In the belly of a drone's pod lies a flat tray with the electronics. One of its two supports stands across the hull at x 322, and this is the piece wanted, 40 times a year.

- Tray: 110 mm wide, centred, with its underside at z 114. It is bonded to the support.
- Hull: a formed shell whose inside, just ahead of this station, lies at z 103.6 on the centre line, z 108.3 at y ±60 and z 114 at y ±78. It widens slightly towards the rear. The support is bonded to it and should also keep it in shape.
- Tray and electronics weigh 0.5 kg; at 4 g this support takes 10 N.
- Rain that gets in runs along the keel to a drain behind, and must pass.
- Damp air; the tray must stay electrically insulated from the hull.

Ten newtons is little, so stiffness of the hull and a good bond decide the shape. The former is a flat crescent of 3 mm birch plywood, laser-cut and varnished against damp. Plywood insulates, and its 3 mm edge gives the glue enough width under the tray.

The top is straight at z 114. The piece runs the full width of the hull at that height, about 156 mm, although the tray needs only 110 mm. The ends tie the shell's curved floor together on both sides of the tray.

The lower edge follows the hull with a bond line of 0.08 mm at the front face. I take the curve there, where the hull is narrower, so a square laser cut fits without filing. Towards the rear face the gap opens to nearly 0.4 mm, which thickened epoxy fills.

A half-round notch of 4 mm radius at the keel lets water pass. Some 6 mm of plywood remains above it.

CAD program (FreeCAD, mm):

```python
"""Front former. It lies flat: x is the hull's y (to starboard), y is the hull's z (up), and z runs aft from the hull's x 322."""

import math
import FreeCAD as App
import Part
from FreeCAD import Vector

POD_WALL = 1.5
PLY = 3
GLUE = 0.08  # bond line
POD = ((-46, 16, 186, 218, 202, 2, 2), (-30, 29, 177, 230, 202, 2, 2), (0, 48, 166, 250, 204, 2, 2.1),
       (45, 69, 153, 275, 210, 2, 2.2), (90, 88, 141, 298, 217, 2.2, 2.4), (150, 108, 127, 323, 229, 3, 2.6),
       (220, 126, 114, 340, 240, 3.4, 2.8), (300, 138, 104, 350, 245, 3.3, 2.85), (400, 144, 97, 350, 246, 3.1, 2.85),
       (500, 143, 97, 337, 246, 3, 2.8), (580, 132, 108, 322, 245, 2.6, 2.7), (650, 112, 127, 305, 243, 2.3, 2.5),
       (720, 83, 152, 285, 240, 2, 2.2), (790, 53, 172, 262, 227, 2, 2.1), (872, 33, 184, 250, 217, 2, 2))
FORMER_X = (322, 520)
TRAY_Z = 114
LIMBER_R = 4


def steps(a, b, count):
    return [a + (b - a) * k / count for k in range(count + 1)]


def slopes(rows):
    rates = [[(q - p) / (b[0] - a[0]) for p, q in zip(a[1:], b[1:])] for a, b in zip(rows, rows[1:])]
    return [rates[0], *([2 * p * q / (p + q) if p * q > 0 else 0 for p, q in zip(a, b)] for a, b in zip(rates, rates[1:])), rates[-1]]


def row_at(rows, v):
    """The row at v, on smooth curves that pass through the rows and never overshoot them."""
    k = min(max(sum(r[0] <= v for r in rows) - 1, 0), len(rows) - 2)
    h = rows[k + 1][0] - rows[k][0]
    t = (v - rows[k][0]) / h
    return [(1 + 2 * t) * (1 - t) ** 2 * a + t * (1 - t) ** 2 * h * p + t * t * (3 - 2 * t) * b + t * t * (t - 1) * h * q
            for a, b, p, q in zip(rows[k][1:], rows[k + 1][1:], *slopes(rows)[k:k + 2])]


def hull_point(rows, x, turn, inset=0.0):
    """A point on the hull's section at x, inset from its outside; turn 0 is the keel."""
    def on(x, turn):
        half, bottom, top, mid, above, below = row_at(rows, x)
        c, s = math.sin(turn), -math.cos(turn)
        n, high = (above, top - mid) if s > 0 else (below, mid - bottom)
        r = (abs(c) ** n + abs(s) ** n) ** (-1 / n)
        return half * r * c, mid + high * r * s
    e = 1e-4
    (y, z), (y0, z0), (y1, z1), (yx, zx) = on(x, turn), on(x, turn - e), on(x, turn + e), on(x + e, turn)
    run = math.hypot(y1 - y0, z1 - z0)
    ny, nz = (z1 - z0) / run, (y0 - y1) / run
    inset *= math.hypot(1, ((yx - y) * ny + (zx - z) * nz) / e)
    return Vector(y - inset * ny, z - inset * nz, 0)


def hull_section(rows, x, inset=0.0, count=32):
    points = [hull_point(rows, x, t, inset) for t in steps(0, 2 * math.pi, count)[:-1]]
    curve = Part.BSplineCurve()
    curve.interpolate(Points=points, PeriodicFlag=True, Parameters=[float(k) for k in range(count + 1)])
    return Part.Wire([curve.toShape()])


def pod_floor(x):
    return row_at(POD, x)[1]


def pod_outline(x, top):
    """Face of a frame at x that fits inside the pod, up to the height top."""
    tight = x + math.copysign(PLY / 2, x - 430)
    face = Part.Face(hull_section(POD, tight, POD_WALL + GLUE))
    above = Part.makePlane(400, 300, Vector(-200, top, 0))
    # lets water run along the keel
    limber = Part.Face(Part.Wire([Part.makeCircle(LIMBER_R, Vector(0, pod_floor(tight) + POD_WALL, 0))]))
    return face.cut(above).cut(limber).Faces[0]


x = FORMER_X[0]

half = pod_outline(x, TRAY_Z).extrude(Vector(0, 0, PLY / 2))
piece = half.fuse(half.translated(Vector(0, 0, -PLY / 2))).removeSplitter()

result = piece
Part.show(result)
```
